In the folding joint of a drone's arm, this part passes the force of a disc-spring stack through a fixed cheek onto a phenolic brake liner. Take the liner's outer face as datum: the cheek spans 1.3 to 8.0 mm from it and has an 8 mm bore, and the pivot screw's head lies at 12 mm, with 3 mm of that taken by the springs. The pivot is 5.98 mm in diameter, the liner's face 12 mm across with a 6.08 mm bore, and the springs 12.5 mm outside and 6.2 mm inside. They push with 1,200 N; flight adds about 0.7 kN sideways. The part must slide as the liner wears, amid spray and rinsing water. We need 1,200 a year.

The springs can't press on the liner directly, because the cheek is between them. A flanged sleeve bridges it. Stainless 303 resists the spray and turns easily from bar.

The flange is 12 mm across and 1 mm thick, so it covers the liner: 1,200 N / 84 mm² is about 14 MPa. It sits 0.3 mm short of the cheek and cannot bind there.

The stem is 7.96 mm outside and 6.03 mm inside, which lets it slide in the cheek and over the pivot. It carries 1,200 / 21 = 57 MPa, rising to about 97 MPa at the chamfered end, where the springs bear on only 12.4 mm², from their 6.2 mm bore out to the chamfer at 7.36 mm. At 9 mm overall, it stands 1 mm out of the cheek, so the springs still press on the sleeve as the liner wears.

CAD program (CadQuery, mm):

```python
"""Thrust sleeve. The liner's outer face, the brief's datum, is at z = 1 here, and distances from it run toward -z."""

import cadquery as cq

PIVOT_D = 6
BUSH_D = 8
BUSH_FLANGE = (12, 1)
THRUST_L = 8


def flanged_bush(outside, bore, length):
    """Half section of a bush that hangs from its flange."""
    flange, thick = BUSH_FLANGE
    return [(bore / 2, thick), (flange / 2, thick), (flange / 2, 0), (outside / 2, 0), (outside / 2, 0.3 - length), (outside / 2 - 0.3, -length), (bore / 2, -length)]


THRUST_SLEEVE = flanged_bush(BUSH_D - 0.04, PIVOT_D + 0.03, THRUST_L)

result = cq.Workplane("XZ").polyline(THRUST_SLEEVE).close().revolve(360, (0, 0), (0, 1))
```
